- A robot's hand holds on to a swing by this pin, and lets go by drawing it out sideways.
- Datum: the inner face of the forearm's sheet; distances run inward from it.
- Forearm: an M3 stud on the pin's axis stands 6.5 mm proud of the datum.
- Eye to enter: 5.6 mm bore from 20.7 to 22.5 mm. Before it, a 90° funnel opens to 10 mm at 18.5 mm.
- The eye rides on a slide and hangs on the pin. The pin must find it again when a few millimetres off centre.
- The swing's bar lies 2.3 mm inboard of the datum. The body sways sideways, and this pin must stop the sway before the forearm touches the bar.
- Load: 0.1 kg hung on the pin, plus light side pushes.
- Two a year; no special spanner.

Apart from one cross hole, everything on this part is round about one axis, so it is turned from 7.938 mm aluminium bar, and the bar's own surface serves as the body.

The working length is 5 mm in diameter, 0.6 mm less than the eye. Its tip tapers to 1 mm over the last 5 mm, which with the funnel lets it enter about 4.5 mm off centre. The pin is 36.5 mm long and stands 14 mm past the eye.

A 45° shoulder joins the 5 mm length to the body and matches the funnel. It starts 0.5 mm short of the eye and seats after 0.5 to 0.8 mm of sway, while the forearm is still about 1.5 mm off the bar.

The root is tapped M3, 8 mm deep, with a 1 mm relief so that it seats flat. A 2 mm cross hole takes a plain rod for tightening. It lies 12.5 mm up, beyond the thread.

The part in build123d (millimetres):

```python
"""Finger."""

from functools import cache
from build123d import *

SHEET = 1.52
M3 = 3
M3_CLEAR = 3.4
SEAT_HALF = 92
SLIDE_T = 8
GRIP_T = 4
GRIP_EYE = 5.6
GRIP_FUNNEL = 10
GRIP_Y = SEAT_HALF - SLIDE_T - GRIP_T
GRIP_THROAT = GRIP_Y + GRIP_T - (GRIP_FUNNEL - GRIP_EYE) / 2  # where the funnel meets the eye
ARM_TOP = 104
FINGER_D, FINGER_BODY, FINGER_TIP, FINGER_POINT, FINGER_SWAY = 5, 7.938, 66, (1, 5), 0.5
FINGER_SHOULDER = GRIP_THROAT + FINGER_SWAY  # its cone seats in the grip's funnel while the forearm is still 1.5 off the bar
FINGER_THREAD, FINGER_RELIEF, TOMMY_D, TOMMY_AT = 8, 1, 2, 12.5
FINGER_L = ARM_TOP - SHEET - FINGER_TIP


def shape(points):
    """A polygon through the points, whichever way round they run."""
    if sum(a[0] * b[1] - a[1] * b[0] for a, b in zip(points, points[1:] + points[:1])) < 0:
        points = points[::-1]
    with BuildSketch() as outline:
        Polygon(*points, align=None)
    return outline.sketch


FINGER_STEP = FINGER_SHOULDER - FINGER_TIP
FINGER_PROFILE = [(FINGER_POINT[0], 0), (FINGER_D, FINGER_POINT[1]), (FINGER_D, FINGER_STEP), (FINGER_BODY, FINGER_STEP + (FINGER_BODY - FINGER_D) / 2)]  # diameter, from the tip


@cache
def make_finger():
    """A pointed pin, screwed onto its stud by a tommy bar; its conical shoulder stops the body's side sway in the grip's funnel. Its root lies on z = 0."""
    with BuildPart() as finger:
        with BuildSketch(Plane.XZ):
            add(shape([(0, 0), (0, FINGER_L), *[(d / 2, FINGER_L - back) for d, back in FINGER_PROFILE], (FINGER_BODY / 2, 0)]))
        revolve(axis=Axis.Z)
        with Locations(Location((0, 0, 0), (180, 0, 0))):
            CounterBoreHole(M3 / 2, M3_CLEAR / 2, FINGER_RELIEF, FINGER_THREAD)
        with Locations(Location((0, 0, TOMMY_AT), (0, 90, 0))):
            Cylinder(TOMMY_D / 2, FINGER_BODY + 1, mode=Mode.SUBTRACT)
    return finger.part


result = make_finger()
```
